- Job: join two groups of 12 lithium cells in series, at one end of a battery layer. At the rated load 24 A crosses between the lower group and the upper. 20 a year.
- Cells: 21.7 mm across, sleeved, with an insulating ring round the positive pole, in seven rows 20.3 mm apart, the lowest 81.2 mm below the axis. Places in a row are 23.4 mm apart, the first 12 mm from the middle plane; every second row is shifted outward by 11.7 mm. From below, the rows use places 1-2, 1-3, 1-2 and 4, then 1-4 four times.
- A mirrored neighbour lies across the middle plane and must not be touched.
- A 5 mm metal clamping rod passes at 58.8 mm out, 40.6 mm down, and must not be touched.
- Each cell must be spot-welded, be able to vent, and be cut off if it shorts.
- A thin measuring lead is soldered on 70.5 mm out, between 55 and 64 mm up.

One flat plate covers all 24 cells. I cut it from 0.3 mm nickel-plated steel strip, which spot-welds readily; copper would draw the heat away.

Over each cell the laser opens a 14 mm window and leaves a 7 mm tongue in it for the weld. The window lets gas out. It is narrower than the cell, so the plate laps the can's rim, which is the negative pole: at a positive end only the insulating ring keeps the two from a dead short, and no cell may be welded without it. The tongue hangs on a neck 0.8 mm wide, 0.24 mm² of steel, which should melt at about 30 A. In service it carries 24 / 12 = 2.0 A, but when a cell shorts, its eleven neighbours feed it through that neck. The melting current is still to be tested.

Between the two groups the current passes the strips between windows, about 43 mm in all: 24 / (43 x 0.3) = 1.9 A/mm².

The edge runs 8.5 mm outside the outer cell centres, which leaves 7 mm to the mirrored plate. An 11 mm hole keeps 3 mm from the rod, and a 6 mm tab rises to 64 mm for the lead.

The part in build123d (millimetres):

```python
"""Side bus."""

from collections import namedtuple
from build123d import *

CELL_PITCH, ROW_PITCH, FIRST_ROW, FIRST_CELL = 23.4, 20.3, -81.2, 12
LOWER_ROWS, UPPER_ROWS = ((0, 1), (0, 1, 2), (0, 1, 3), (0, 1, 2, 3)), ((0, 1, 2, 3),) * 3
BUS_T = 0.3
TIE_RODS = [(s * y, z) for s in (-1, 1) for y, z in ((FIRST_CELL + 2 * CELL_PITCH, FIRST_ROW + 2 * ROW_PITCH), (47, 66))]
BUS_RIM, BUS_WINDOW, BUS_PAD, BUS_NECK = 8.5, 14, 7, 0.8  # each cell vents through a window, and is welded to a tongue whose neck melts at about 30 A
TAB_TOP = 64
Tab = namedtuple("Tab", "y width lead")
SENSE_TAB = Tab(FIRST_CELL + 2.5 * CELL_PITCH, 6, 1.2)


def site(row, k):
    """(y, z) of a place for a cell: y outward from the middle plane, z upward from the axis."""
    return FIRST_CELL + CELL_PITCH * (k + row % 2 / 2), FIRST_ROW + ROW_PITCH * row


def cell_rows(rows, first):
    """One parallel group of twelve cells."""
    return [site(row, k) for row, cells in enumerate(rows, first) for k in cells]


LOWER_CELLS, UPPER_CELLS = cell_rows(LOWER_ROWS, 0), cell_rows(UPPER_ROWS, len(LOWER_ROWS))
GROUPS = [[(s * y, z) for y, z in cells] for s, cells in ((-1, UPPER_CELLS), (-1, LOWER_CELLS), (1, LOWER_CELLS), (1, UPPER_CELLS))]  # in series
LOWER_TAP = (0, site(3, 0)[1])


def hull_of(points):
    """The convex outline of points, anticlockwise."""
    def side(ordered):
        kept = []
        for p in ordered:
            while len(kept) > 1 and (Vector(kept[-1]) - Vector(kept[-2])).cross(Vector(p) - Vector(kept[-2])).Z < 1e-6:
                kept.pop()
            kept.append(p)
        return kept[:-1]
    return side(sorted(points)) + side(sorted(points, reverse=True))


cells = GROUPS[2] + GROUPS[3]
tab = SENSE_TAB

with BuildSketch() as centres:
    Polygon(*hull_of(cells), align=None)
with BuildSketch() as window:
    Circle(BUS_WINDOW / 2)
    Circle(BUS_PAD / 2, mode=Mode.SUBTRACT)
    Rectangle(BUS_NECK, BUS_WINDOW, align=(Align.CENTER, Align.MAX), mode=Mode.SUBTRACT)
with BuildPart() as bus:
    with BuildSketch(Plane.YZ):
        add(offset(centres.sketch, BUS_RIM, mode=Mode.PRIVATE))
        if tab:
            top_row = max(z for _, z in cells)
            with Locations((tab.y, top_row)):
                Rectangle(tab.width, TAB_TOP - top_row, align=(Align.CENTER, Align.MIN))
        with Locations(*cells, *([] if tab else [LOWER_TAP])):
            add(window.sketch, mode=Mode.SUBTRACT)
        with Locations(*TIE_RODS):
            Circle(5.5, mode=Mode.SUBTRACT)
    extrude(amount=BUS_T / 2, both=True)

result = bus.part
```
